- Presses an encoder cable's rubber bush onto a motor cap and takes the pull on the cable. 10,000 a year.
- Datum: the cap's flat face; origin midway between two M2.5 nuts, which sit 8 either side and 2.7 to 4.7 below the face.
- Bush: flange 18.4 x 8.4 and 1.6 thick, centred 8 below the origin, with a 0.4 sealing bead toward the cap. Its barrel, 7.6 across and 7 long, stands 5 right of the flange's middle, seen from outside with the cap's roof up.
- Cable: 5.0 jacket. The clamp is threaded on before the outer plug is fitted.
- Room: the cap's face is 24.4 wide at its foot and truly flat over the middle 18.8; its roof lies 7 above the origin, its foot 20 below. Behind the bush's flange, and centred on it, is a window of 15.4 x 5.4, which the bead seals round. The screw holes are 6.7 deep.
- Splashes, tugs from any side, about 110 °C.

The clamp must squeeze the seal by a set amount, whatever the fitter's torque. Its recess is as deep as the bush's flange, 1.6, so when the clamp touches the cap exactly the 0.4 bead is pressed in.

The barrel's seat tapers from 7.7 to 7.4 over 7 mm: easy to enter, tight at the end. Beyond it a hole of 5.2 passes the jacket but not the 7.6 barrel, which stops a pull. That hole widens slightly outward, where the cable bends.

Two ears, 4 thick, take M2.5 x 10 screws, which reach 6 into the cap and so pass right through the nuts. The middle is 9 thick, with a collar to 10.2 round the cable, and is cored from below to keep the walls even. Overall width is 24. It is glass-filled PBT, and everything draws square to the seating face, so the mould needs no slides.

CAD program (build123d, mm):

```python
"""Cable clamp."""

from functools import cache
from build123d import *

MOULD_DRAFT = 1
CLAMP_SCREW_X, CLAMP_SCREW_H, CLAMP_EAR, CLAMP_T = 8, 23, 4, 9
SIGNAL_X = -5
SIGNAL_H = 15
SIGNAL_HOLE = 5.2
SIGNAL_BUSH_D = 7.6
SIGNAL_BUSH_L = 7
WINDOW_W = 5.4
SIGNAL_FLANGE_W = 8.4
SIGNAL_FLANGE_T = 1.6


def level(z):
    return Plane.XY.offset(z)


def half_section(points):
    """A section to revolve about z, from (diameter, z) corners."""
    with BuildSketch(Plane.XZ) as section:
        with BuildLine():
            Polyline([(d / 2, z) for d, z in points], close=True)
        make_face()
    return section.sketch


def turned(points):
    with BuildPart() as part:
        revolve(half_section(points), Axis.Z)
    return part.part


@cache
def make_cable_clamp():
    """z = 0 bears on the cap's flat face; y counts downward from the screws, and x to the left as seen from outside."""
    cable = (SIGNAL_X, CLAMP_SCREW_H - SIGNAL_H)
    blank = (-SIGNAL_X, cable[1])
    with BuildPart() as clamp:
        with BuildSketch():
            SlotCenterToCenter(2 * CLAMP_SCREW_X, 2 * CLAMP_EAR)
            with Locations((0, cable[1] / 2)):
                Rectangle(2 * CLAMP_SCREW_X + 3, cable[1])
            with Locations((0, cable[1])):
                SlotCenterToCenter(-2 * SIGNAL_X, SIGNAL_BUSH_D + 3.4)
        extrude(amount=CLAMP_EAR, taper=MOULD_DRAFT)
        with BuildSketch():
            with Locations((0, 1.5)):
                RectangleRounded(2 * CLAMP_SCREW_X - 0.5, 14, 1.2)
            with Locations((0, cable[1])):
                SlotCenterToCenter(-2 * SIGNAL_X, SIGNAL_BUSH_D + 2.8)
            with GridLocations(2 * CLAMP_SCREW_X, 0, 2, 1):
                Circle(2.8, mode=Mode.SUBTRACT)
        extrude(amount=CLAMP_T, taper=MOULD_DRAFT)
        with BuildSketch(level(CLAMP_T)):
            with Locations(cable, blank):
                Circle(SIGNAL_BUSH_D / 2 + 0.2)
        extrude(amount=1.2, taper=15)
        # Coring and the bush's seat
        with BuildSketch():
            with Locations((0, -0.9)):
                RectangleRounded(7.4, 6.2, 1)
        extrude(amount=CLAMP_T - 1.7, taper=MOULD_DRAFT, mode=Mode.SUBTRACT)
        with BuildSketch():
            with Locations((0, cable[1])):
                SlotCenterToCenter(-2 * SIGNAL_X, SIGNAL_FLANGE_W + 0.3)
        extrude(amount=SIGNAL_FLANGE_T, taper=MOULD_DRAFT, mode=Mode.SUBTRACT)
        with BuildSketch():
            with Locations((3.8, cable[1])):
                SlotOverall(WINDOW_W + 2.6, WINDOW_W + 0.4)
        extrude(amount=CLAMP_T - 1.5, taper=MOULD_DRAFT, mode=Mode.SUBTRACT)
        with Locations(cable):
            add(turned([(0, 0), (SIGNAL_BUSH_D + 0.1, 0), (SIGNAL_BUSH_D - 0.2, SIGNAL_BUSH_L), (SIGNAL_HOLE, SIGNAL_BUSH_L),
                        (SIGNAL_HOLE + 0.3, CLAMP_T + 1.2), (0, CLAMP_T + 1.2)]), mode=Mode.SUBTRACT)
        with GridLocations(2 * CLAMP_SCREW_X, 0, 2, 1):
            Hole(2.9 / 2)
    return clamp.part


result = make_cable_clamp()
```
